A 6.3 kg battery slides into an open-topped box under a drone's frame, and a rail on each side must stop it from lifting. Take the front hanger screw on one side as datum. A second M4 screw stands 64 mm behind it, and both pass through the box's outward flange, with spacers 8 mm across above it. The battery's side lies 18 mm inboard of the screws, and its top is 4 mm below the flange's upper face; it reaches from 8.5 mm ahead of the datum to 107.5 mm behind it. A foam strip 80 × 15 × 5 mm goes between rail and battery. Allow for the battery lifting with its own weight, 31 N on each side. One piece should fit left and right. The yearly need is 300, in a damp and dusty place.

The flange's top is already close to the battery's, so a flat strip can reach across without any bend. It is laser-cut from 2 mm 5052-H32 sheet, 96 × 50 mm with 6 mm corner radii, and powder-coated.

Two 4.5 mm holes, 9.5 mm from the outer edge, let the hanger screws clamp it between flange and spacers, so it needs no fasteners of its own. The inner edge reaches 22.5 mm over the battery, enough for the whole foam strip. The gap is 4 mm and the foam 5 mm, so the foam is pressed by 1 mm and holds the battery without rattle.

A lift of 31 N acts about 32 mm from the screws: 1 N m on a section modulus of 58 mm³, or 17 MPa. The holes are off centre along the rail, but a flat piece can be turned over for the other side.

The part in build123d (millimetres):

```python
"""Battery rail. Clamped on the box's flange; the other side takes the same piece turned over.
The datum screw stands at x 56, y 136.5: x runs to the rear, y outward from the box's middle, and z = 0 is the flange's upper face."""

from build123d import *

CLEAR = {2.5: 2.7, 3: 3.4, 4: 4.5, 5: 5.5, 6: 6.6}
BATTERY = (116, 237, 173)
BOX_T = 1.5
BOX_FLANGE = 21
PAD, PAD_R = (80, 150, 5), 6
BOX_W = BATTERY[1] + 2 * PAD[2]
RAIL = (96, 50, 2)
RAIL_X = 96
BOX_HANGERS = [(x, side * (BOX_W / 2 + 13)) for x in (56, 120) for side in (-1, 1)]
BOX_SIDE = BOX_W / 2 + BOX_T

with BuildPart() as rail:
    with BuildSketch():
        with Locations((RAIL_X, BOX_SIDE + BOX_FLANGE)):
            RectangleRounded(*RAIL[:2], PAD_R, align=(Align.CENTER, Align.MAX))
        with Locations(*BOX_HANGERS[1::2]):
            Circle(CLEAR[4] / 2, mode=Mode.SUBTRACT)
    extrude(amount=RAIL[2])

result = rail.part
```
